Two leather straps on the belt of an artificial leg meet at this adjuster. Both are 15 mm wide and 1.5 mm thick. One is sewn permanently round an end of it; the other must thread through, double back and hold by its own pull, yet let the wearer shorten it by hand without a tool or holes. The pull is up to 120 N. It lies flat under clothing, against the body, in sweat. 300 are needed a year.

A flat frame with three bars does both jobs. The sewn strap goes round the last bar. The other goes round the middle bar and back under the first, where the pull nips its tail.

I cut it by laser from acetal sheet: no mould for 300 pieces, no corrosion, and a surface that leather slides on when the tail is lifted. Tumbling takes the edges off, since it lies against the body.

The sheet is 1.9 mm thick and each bar is 5 mm wide. Over the 17 mm slot, 120 N spread along the last bar gives 255 N mm on a section modulus of 7.9 mm³, or 32 MPa, about half of what acetal bears. The middle bar is pulled by both runs of the strap that turns round it. With friction taken as 0.3, the half turn leaves 47 N in the returning run, so this bar carries 167 N: 354 N mm and 45 MPa, about 70% of what acetal bears. The slots are 7 mm wide, so the strap can cross at a slant and the second slot has room for both straps. Their 17 mm length leaves 1 mm on each side of the leather. The whole frame is 29 × 27 mm with 3 mm corners.

The part in CadQuery (millimetres):

```python
"""Slider."""

import cadquery as cq

NARROW_W = 15
BUCKLE_T = 1.9
BUCKLE_BAR = 5
BUCKLE_PLAY = 2
BUCKLE_CORNER = 3
SLIDER_SLOT = 7
slots = 2
slot = SLIDER_SLOT
width = NARROW_W

pitch = BUCKLE_BAR + slot
length = slots * pitch + BUCKLE_BAR

buckle = (
    cq.Workplane("XY")
    .box(length, width + BUCKLE_PLAY + 2 * BUCKLE_BAR, BUCKLE_T, centered=(False, True, False))
    .edges("|Z")
    .fillet(BUCKLE_CORNER)
)
openings = (
    cq.Workplane("XY")
    .pushPoints([(BUCKLE_BAR + slot / 2 + i * pitch, 0) for i in range(slots)])
    .rect(slot, width + BUCKLE_PLAY)
    .extrude(BUCKLE_T)
    .edges("|Z")
    .fillet(BUCKLE_PLAY / 2)
)

result = buckle.cut(openings)
```
